- Holds the wiping blades of a floor scrubber and leads air and water to its hose. Datum: x from the centreline, y rearward, z above the floor, in mm.
- Two rubber blades, 2 thick, bear on faces of radius 424 (front) and 446 (rear) about (0, −213), over ±55 degrees. M5 bolts cross both at z 26, at ±15, 26, 37 and 48 degrees.
- Towing pins at (±150, 165). Each passes a 40 × 22 steel plate, set along the arc, with its underside at z 46 and screws 15 either side; beneath lie a steel ring 20 × 2 and a rubber washer 18 × 4, which must stay unsqueezed.
- Hose cuff, 23 bore, 26 long, upright at (0, 222) from z 50.
- Three castors, 44 × 10, on M5 screws at z 23.5: wheel centres (0, 263), (±307, 147.5).
- Chassis above at z 54; the brush deck's rear corners, near (±330, 70), overhang the squeegee's ends at z 46.
- Loads: 50 N towing; 250 N on the middle castor if the machine tips back.
- Detergent. 4,000 a year.

The blades set the shape: an arched channel, open below, with 2 mm walls and a 3 mm roof. I mould it in PP with 30% glass, which is stiff and stands detergent. The bolt and axle holes cross the mould's opening direction, so they are drilled afterwards.

Tightening a bolt would pull the thin walls together, so a pair of cross ribs stands beside each one. Baffles close the channel's ends, and two more beside the spigot make the air dip to 14 mm above the floor. The spigot has an 18 mm bore and tapers to take the cuff, which stops on ribs at z 50.

Each towing pin has an ear on the front edge with a pocket 6 mm deep. The steel ring and the washer fill that depth exactly, so the plate does not squeeze the rubber. Ribs tie the ear back over the roof.

The castors hang on 4 mm fins. With 250 N acting 8 mm to the side of a fin 30 mm wide, the bending stress above the axle's washers is about 2,000 / 80 = 25 MPa.

The rib that joins the middle fin to the roof, 12 high, bears more than the fin. The wheel's centre is 26 mm behind the roof's edge, so 250 N would bend a rib of the fin's 4 mm with 6,500 / 96 = 68 MPa and twist it with 2,000 / 51 = 39 MPa of shear. Together that is like 96 MPa of tension, and this PP breaks at about 80. If the chassis, 5 mm above, comes down on the rib first, it takes the bending but not the twist. So this rib is 8 mm thick over its whole length, from x 6 to x 14. The bending is then 6,500 / 192 = 34 MPa and the shear 2,500 / 177 = 14 MPa, together like 42 MPa. So thick a rib cools slowly and may hold a void, but in its middle, where the stress is least.

The part in CadQuery (millimetres):

```python
"""Squeegee body."""

import math
import cadquery as cq

SIDES = (1, -1)
UP = (0, 0, 1)
DOWN = (0, 0, -1)
PLATE = 3
PILOT = {2.2: 1.7, 2.9: 2.2, 3.5: 2.7, 4.8: 3.8}  # for thread-forming screws
ARC_Y, BODY_R, BLADE, STRIP = -213, (424, 446), 2, 2
BODY_Z = 18
BODY_TOP = 40
BOLT_Z = 26
BODY_ARC = 54
BOLT_ANGLES = [s * (15 + 11 * k) for s in SIDES for k in range(4)]
BLADE_FLEX = 1.5
BAFFLES = [(BODY_ARC - 0.2, 4), (1.6, 14)]
PIN_AT = (150, 165)
WHEEL_R = 22
FIN = 4
PIN_SEAT = 46
PIN_SCREW = 15
PIN_WASHER = (5, 18, 4)
PIN_SPACER = (13, 20, 2)
CASTORS = [(6, -1), (301, 1), (-301, -1)]  # x of the fin's outer face, and the side that the wheel is on
FIN_RIBS = (2 * FIN, FIN, FIN)  # thickness of the ribs that join the fins to the roof; the middle one is loaded when the machine tips back
SPIGOT_Y, HOSE_D, HOSE_BORE, CUFF_Z, CUFF = ARC_Y + sum(BODY_R) / 2, 30, 24, 50, 26
STRIP_R = (BODY_R[0] - BLADE - STRIP, BODY_R[1] + BLADE)
AXLES = [(x, ARC_Y + math.sqrt((STRIP_R[1] + STRIP) ** 2 - x * x) + WHEEL_R + 4, WHEEL_R + BLADE_FLEX) for x, _ in CASTORS]
PIN_ANGLE = math.degrees(math.atan2(PIN_AT[0], PIN_AT[1] - ARC_Y))
PIN_RECESS = PIN_WASHER[2] + PIN_SPACER[2]


def block(x0, x1, y0, y1, z0, z1, draft=1, r=0, corners=None):
    """A drafted rectangular block that narrows from z0 to z1, with its upright corners rounded."""
    taper = abs(z1 - z0) * math.tan(math.radians(draft))

    def outline(inset):
        sketch = cq.Sketch().rect(abs(x1 - x0) - 2 * inset, abs(y1 - y0) - 2 * inset)
        return sketch.vertices(corners).fillet(r - inset) if r else sketch

    return (
        cq.Workplane("XY")
        .placeSketch(outline(0), outline(taper).moved(cq.Location(cq.Vector(0, 0, z1 - z0))))
        .loft(ruled=True)
        .translate(((x0 + x1) / 2, (y0 + y1) / 2, z0))
    )


def peg(at, d, length, way=UP, draft=1):
    """A round boss or hole, d across where it starts; it narrows by its draft, or widens if that is negative."""
    far = d / 2 - length * math.tan(math.radians(draft))
    return cq.Workplane(obj=cq.Solid.makeCone(d / 2, far, length, cq.Vector(*at), cq.Vector(*way)))


def pilot(at, screw, depth, way=UP):
    """The cored hole for a thread-forming screw."""
    return peg(at, PILOT[screw] + 0.1, depth, way, 0.5)


def around(solid, angle):
    """A solid drawn about the origin, turned and moved to the squeegee's arc."""
    return solid.rotate((0, 0, 0), (0, 0, 1), angle).translate((0, ARC_Y, 0))


def bow(corners, half_angle):
    """A section in radius and z, swept along the squeegee."""
    solid = cq.Workplane("XZ").polyline(corners).close().revolve(2 * half_angle, (0, 0, 0), (0, 1, 0))
    return around(solid, 90 - half_angle)


def pin_ear():
    """About a chassis pin, from the pin plate's underside: a ring round the rubber washer, two screw bosses, and ribs back over the body."""
    top = BODY_TOP - PIN_SEAT
    ear = block(-20, 20, -13, 16, top - PLATE, top, r=10, corners="<Y")
    for x, d in ((0, 24), (PIN_SCREW, 7.5), (-PIN_SCREW, 7.5)):
        ear = ear.union(peg((x, 0, top), d, -top))
    for s in SIDES:
        for x in (6, PIN_SCREW):
            ear = ear.union(block(s * x - 1.1, s * x + 1.1, 0, 39, top, 0, r=0.8))
    ear = ear.cut(peg((0, 0, -PIN_RECESS), PIN_SPACER[1] + 0.2, PIN_RECESS, UP, -1))
    ear = ear.cut(peg((0, 0, top - PLATE), PIN_SPACER[0], PLATE - top, UP, -1))
    for s in SIDES:
        ear = ear.cut(pilot((s * PIN_SCREW, 0, 0), 2.9, PLATE - top, DOWN))
    return ear


(front, rear), under, spigot, top = BODY_R, BODY_TOP - PLATE, HOSE_BORE / 2, CUFF_Z + CUFF - 2

body = bow([(front + 0.2, BODY_Z), (rear - 0.2, BODY_Z), (rear, under), (rear + 4, under), (rear + 3.8, BODY_TOP), (front - 3.8, BODY_TOP), (front - 4, under), (front, under)], BODY_ARC)
body = body.cut(bow([(front + 2, BODY_Z), (rear - 2, BODY_Z), (rear - 2.2, under), (front + 2.2, under)], BODY_ARC + 1))

for angle, edge in BAFFLES:
    for s in SIDES:
        body = body.union(around(block(-1.2, 1.2, front + 0.6, rear - 0.6, under, edge, 0.6), s * angle))
for a in BOLT_ANGLES:
    for x in (-5, 5):
        body = body.union(around(block(x - 1, x + 1, front + 1, rear - 1, under, BODY_Z + 2, 0.5), -a))

body = body.union(
    cq.Workplane("XZ")
    .polyline([(0, BODY_TOP), (spigot + 0.25, BODY_TOP), (spigot - 0.1, top - 2), (spigot - 1, top), (0, top)])
    .close()
    .revolve(360, (0, 0, 0), (0, 1, 0))
    .translate((0, SPIGOT_Y, 0))
)
for s in SIDES:  # the cuff's stops
    stop = block(-HOSE_D / 2, HOSE_D / 2, -1, 1, BODY_TOP, CUFF_Z)
    body = body.union(stop.rotate((0, 0, 0), (0, 0, 1), s * 45).translate((0, SPIGOT_Y, 0)))

for s in SIDES:
    ear = pin_ear().rotate((0, 0, 0), (0, 0, 1), -s * PIN_ANGLE)
    body = body.union(ear.translate((s * PIN_AT[0], PIN_AT[1], PIN_SEAT)))

for (x, y, z), (_, s), rib in zip(AXLES, CASTORS, FIN_RIBS):  # fins for the castors
    body = body.union(block(x, x - s * rib, y - 52, y + 10, under, BODY_TOP + 9, 0.6, r=1))
    body = body.union(block(x, x - s * FIN, y - WHEEL_R + 2, y + 10, under, z - 10, 0.5, r=1))

body = body.cut(peg((0, SPIGOT_Y, under), 18, 40, UP, -0.6))

# bolt holes through both walls, and axle holes through the fins
for a in BOLT_ANGLES:
    bolt = cq.Workplane("XZ", origin=(0, rear, BOLT_Z)).circle(5.5 / 2).extrude(rear - front + 2)
    body = body.cut(around(bolt, -a))
for at, (_, s) in zip(AXLES, CASTORS):
    body = body.cut(cq.Workplane("YZ", origin=at).circle(5.2 / 2).extrude(-s * (FIN + 1)))

result = body
```
